Design the seat for the lift cylinder of a 1,000 kg stacker. Take the cylinder's axis and the level it stands on as datum.

The cylinder has a foot flange 84 mm across with four M6 threads on a 73 circle, at 45 degrees to the truck's length. Below the flange its 60 mm body carries on downward. At relief pressure it pushes down with 26.5 kN.

A wall's front face is 83 behind the axis. Two upright ribs, 10 thick with inner faces 56 either side of the axis, stand on the seat and reach 75 forward from the wall. They hang it from a tie above. All these joints are welded.

Moving wires pass 50 ahead of the axis, and a sprung frame, whose front edge lies 38 behind the axis, rises to 22 below the level the cylinder stands on. One per truck, 120 a year.

The cylinder presses on a ring, and the ribs end 8 mm behind its axis, so the front of the shelf is a cantilever. About 15 kN acts some 28 mm ahead of the ribs' ends: 420 N m. The steel left beside the hole there is 85 wide. At 20 thick that gives 420,000 / (85 x 20² / 6) = 74 MPa, comfortable for S355, and it stays 2 mm clear of the frame below.

The plate is 144 wide, 6 mm beyond each rib's outer face for a fillet weld. It reaches 46 ahead of the axis, enough for the 42 mm flange radius and short of the wires. The front corners are rounded to 25.

The cylinder's body drops through a 61 hole. Four 6.6 holes take its screws from below. Laser cutting gives the outline, and a jig places the drilled holes.

CAD program (OpenSCAD, mm):

```openscad
// Cylinder shelf.
//
// The cylinder's axis is x = y = 0, and x runs forward. z = 0 is the underside; the cylinder stands on z = 20.

$fn = 96;

UPRIGHT_D = 95;
SHELF_T = 20;
SHELF_Y = 72;
SHELF_X = 34;
CORNER_R = 25;
CYL_X = -12;
CYL_OD = 60;
FLANGE_PCD = 73;
CLEARANCE_M6 = 6.6;
eps = 0.01;

back = -UPRIGHT_D - CYL_X;
front = SHELF_X - CYL_X;

module drill(d, depth) {
    translate([0, 0, -eps])
        cylinder(d = d, h = depth + 2 * eps);
}

// The shelf's outline, with round front corners.
module outline() {
    hull() {
        translate([back, -SHELF_Y])
            square([front - CORNER_R - back, 2 * SHELF_Y]);
        for (side = [-1, 1])
            translate([front - CORNER_R, side * (SHELF_Y - CORNER_R)])
                circle(r = CORNER_R);
    }
}

difference() {
    linear_extrude(height = SHELF_T)
        outline();

    drill(CYL_OD + 1, SHELF_T);

    for (k = [0 : 3])
        rotate([0, 0, 45 + 90 * k])
            translate([FLANGE_PCD / 2, 0, 0])
                drill(CLEARANCE_M6, SHELF_T);
}
```
